Please work out the driven sprocket for a small conveyor. It takes an 06B-1 chain: pitch 9.525 mm, rollers 6.35 mm, 5.7 mm between the inner plates, plates 8.2 mm high. The driving sprocket has 10 teeth and turns at 80 rpm.

Yours sits on the roller's shaft, 12.01 mm in diameter, with a flat 4.97 mm from the axis that runs from the chain's centre line to 14 mm beside it. The two halves of the roller begin 11 mm to each side of that line. The roller is 54 mm in diameter and its belt 1.5 mm thick. The belt must run at 12.4 m/min or up to 4% faster, never slower.

Even with the motor stalled, the chain pulls no more than about 400 N. It gets an occasional drop of oil. One per machine, 3,000 machines a year.

Speed picks the tooth count. With 11 teeth the roller turns at 80 x 10 / 11 = 72.7 rpm, and the middle of the belt, at 55.5 mm diameter, runs at 12.7 m/min, 2.5% fast. Ten teeth would give 13.9 m/min, and twelve would be too slow.

I turn the blank from C45 bar, mill the tooth gaps and blacken it. The teeth are 5.3 mm wide, to fit between the plates, and narrow to 3.4 mm at the tips so that the chain finds its way on. The outside diameter is 37 mm.

A 20 mm hub on one side leaves about 2 mm under the chain's plates. It ends at 11 mm, against the roller half, which helps to locate it. The 12.03 mm bore slides on the shaft, and an M4 set screw through the hub, 7 mm from the chain's line, bears on the flat. Whether that screw holds in a stall must be tested.

The part in OpenSCAD (millimetres):

```openscad
// Roller sprocket.

$fn = 96;

SLIP_BORE = 12.03;
LEAD_IN = 0.5;
M4 = 4;
CHAIN_PITCH = 9.525;
CHAIN_ROLLER = 6.35;
ROLLER_GAP = 11;
ROLLER_SPROCKET = [11, 37, ROLLER_GAP, 7];  // teeth, diameter, end, screw height
SPROCKET_W = 5.3;
SPROCKET_TIP_W = 3.4;
SPROCKET_HUB_D = 20;
SPROCKET_SEAT = CHAIN_ROLLER / 2 + 0.1;
SPROCKET_FLANK = 30;
eps = 0.01;

function pitch_radius(teeth) = CHAIN_PITCH / 2 / sin(180 / teeth);

module bore(d, start, end) {
    translate([0, 0, start - eps])
        cylinder(d = d, h = end - start + 2 * eps);
}

module sprocket_blank(d, end) {
    half = SPROCKET_W / 2;
    tip = SPROCKET_TIP_W / 2;
    hub = SPROCKET_HUB_D / 2;
    difference() {
        rotate_extrude()
            polygon([
                [0, -half], [d / 2 - 2, -half], [d / 2, -tip],
                [d / 2, tip], [d / 2 - 2, half],
                [hub, half], [hub, end - LEAD_IN], [hub - LEAD_IN, end], [0, end]
            ]);
        bore(SLIP_BORE, -half, end);
    }
}

// Roller seat with straight flanks, opening towards +x
module tooth_gap(teeth) {
    apex = pitch_radius(teeth) - SPROCKET_SEAT / sin(SPROCKET_FLANK);
    hull() {
        translate([pitch_radius(teeth), 0])
            circle(r = SPROCKET_SEAT);
        polygon([
            [pitch_radius(teeth), 0],
            [apex + 12 * cos(SPROCKET_FLANK), -12 * sin(SPROCKET_FLANK)],
            [apex + 12 * cos(SPROCKET_FLANK), 12 * sin(SPROCKET_FLANK)]
        ]);
    }
}

// ISO 606 06B, a tooth on -x
module sprocket_body(teeth, d, end, screw) {
    difference() {
        sprocket_blank(d, end);
        for (k = [0 : teeth - 1])
            rotate([0, 0, 180 + 360 * (k + 0.5) / teeth])
                translate([0, 0, -3])
                    linear_extrude(height = 6)
                        tooth_gap(teeth);
        translate([0, 0, screw])
            rotate([0, 90, 0])
                cylinder(d = M4, h = SPROCKET_HUB_D / 2 + eps);
    }
}

sprocket_body(ROLLER_SPROCKET[0], ROLLER_SPROCKET[1], ROLLER_SPROCKET[2], ROLLER_SPROCKET[3]);
```
